A toy's battery block has a small slide switch just behind its front wall, and a child's fingertip must work it from outside. Design the piece between finger and lever.

Take the front face of the switch as datum, at the height of the lever's middle. The lever is 2 mm wide and 1.5 mm high, stands out 1 mm and travels 2 mm sideways. The circuit board is 2.2 mm below. The wall's inner face is 1.2 mm ahead. Its window, 6.4 mm wide and 4.4 mm high, is centred on the travel and opens into a finger dish whose floor is 1.75 mm ahead. Keep everything within 2.6 mm of the datum, so that bricks can stand beside the block.

In assembly the cover lies on its face with your piece already in the window; then the board and switch go in, lever moving up from the piece's lower edge. It must not come out in a child's hand. Yearly need: 20,000.

To stay in without any fastener, the piece has a flange behind the wall and a knob through the window. The flange is 9.2 mm wide. At either end of travel it still overlaps the window's end by 0.4 mm, and it reaches 1.2 mm above the window, so it can't be pulled through. At 1 mm thick it has 0.2 mm of play between switch and wall.

The knob is 3 x 4 mm. With 2 mm of travel it uses 5 of the window's 6.4 mm, so the switch sets the end stops and not the wall. It stands about 0.75 mm above the dish floor, enough for a fingertip.

A notch 2.1 mm wide takes the lever. It is open at the lower edge and flared there to 2.7 mm, so the lever finds its way in if the piece is within 0.35 mm of its place when the board is fitted. The loose piece can slide 1.7 mm either way from the window's middle, while the lever stands 1 mm from it. So the nest under the cover must hold the knob 1 mm from the middle, on the lever's side, until the lever is in.

I mould it in ABS with two plates, parted at the flange's back and gated at one end of the flange, away from the finger.

The part in CadQuery (millimetres):

```python
"""Switch slider. Knob toward +z, sliding along x, with +y up. z = 0 is the flange's back, 0.1 mm ahead of the switch's front face in the middle of its play; y = 0 is the lever's middle. Its flange is captive between the wall and the switch, whose lever comes up into the notch from -y."""

import cadquery as cq

PLAY = 0.1  # gap over the board and above the lever; across the lever, both sides together
DRAFT = 0.6
LEAD_IN = 0.3
SWITCH_H = 4.4
LEVER_W = 2
LEVER_T = 1.5
KNOB_W, KNOB_H, KNOB_OUT = 3, 4, 1.4  # the knob ends 2.5 mm ahead of the switch's front face, or 2.6 with the flange against the wall
SLIDER_W, SLIDER_UP, SLIDER_T = 9.2, 3.4, 1  # its flange behind the wall

foot, half = PLAY - SWITCH_H / 2, (LEVER_W + PLAY) / 2
flange = cq.Workplane("XY", origin=(0, foot, 0)).box(
    SLIDER_W, SLIDER_UP - foot, SLIDER_T, centered=(True, False, False)
)
knob = (
    cq.Workplane("XY")
    .workplane(offset=SLIDER_T)
    .rect(KNOB_W, KNOB_H)
    .extrude(KNOB_OUT, taper=DRAFT)
    .faces(">Z")
    .edges()
    .fillet(0.3)
)
side = [(half + LEAD_IN, foot), (half, foot + 2 * LEAD_IN), (half, LEVER_T / 2 + PLAY)]
notch = (
    cq.Workplane("XY")
    .polyline(side + [(-x, y) for x, y in reversed(side)])
    .close()
    .extrude(SLIDER_T)
)

result = flange.union(knob).cut(notch)
```
